Design the terminal post of a screw-terminal capacitor. It is moulded into a phenolic cover and takes a 3 mm busbar on an M5 x 12 screw with a 0.8 mm washer.

From the terminal face downwards: the face is 8 mm across on a 10 mm shoulder, both standard. The cover's boss surrounds the post from 2 mm down. The cover's main body runs from 8.45 to 17.45 mm. Below it, three aluminium tabs, 8 mm wide, are welded to the post's end, which must stand at least 1 mm clear of the cover.

The screw is tightened to 2 N m, and the post may neither turn nor pull out. Usable thread must be 9.5 mm or more. Inside is electrolyte at up to 8 bar, so there can be no leak path through the post. It carries 11.2 A. We need 6,000 a year.

The tabs are aluminium and sit in electrolyte, so the post is aluminium too: 1050-H14, cold headed, which also hardens it.

It is 19 mm long, which puts its end 1.55 mm below the cover for welding. The shank is 10 mm, with the 8 mm face on a 2 mm tip.

Against turning and pulling there is a hexagon, 12 mm across flats and 2.5 mm thick, 11.5 to 14 mm below the face and so well inside the cover's body. At 2 N m its flats press on the phenolic with about 22 MPa.

The M5 thread is 12.8 mm deep and blind. The tap drill stops at 15.2 mm, leaving 3.8 mm of solid metal as the seal. Over the bar and washer the screw engages 8.2 mm, 1.6 diameters. Its pull of about 2,000 N loads the tip's 30.6 mm² to 65 MPa.

CAD program (FreeCAD, mm):

```python
"""Terminal post. Z counts upwards from the welded end; the terminal face is at Z = POST_L."""

import math

import FreeCAD as App
import Part
from FreeCAD import Vector

POST_D = 10
TIP_D = 8
TIP_H = 2
POST_L, KEY_AF, KEY_H, KEY_Z, THREAD_DEPTH = 19, 12, 2.5, 5, 12.8
SCREW_D = 5
SCREW_PITCH = 0.8
tapped = True

body = Part.makeCylinder(POST_D / 2, POST_L - TIP_H)
tip = Part.makeCylinder(TIP_D / 2, POST_L)

# keys the post in the cover against torque and pull
key_r = KEY_AF / 2 / math.cos(math.radians(30))
corners = [
    Vector(key_r * math.cos(math.radians(a)), key_r * math.sin(math.radians(a)), KEY_Z)
    for a in range(0, 360, 60)
]
key = Part.Face(Part.makePolygon(corners + corners[:1])).extrude(Vector(0, 0, KEY_H))

post = body.multiFuse([tip, key]).removeSplitter()

if tapped:
    drill_depth = THREAD_DEPTH + 3 * SCREW_PITCH
    thread = Part.makeCylinder(SCREW_D / 2, THREAD_DEPTH, Vector(0, 0, POST_L - THREAD_DEPTH))
    drill = Part.makeCylinder((SCREW_D - SCREW_PITCH) / 2, drill_depth, Vector(0, 0, POST_L - drill_depth))
    post = post.cut(thread).cut(drill)

result = post
Part.show(result)
```
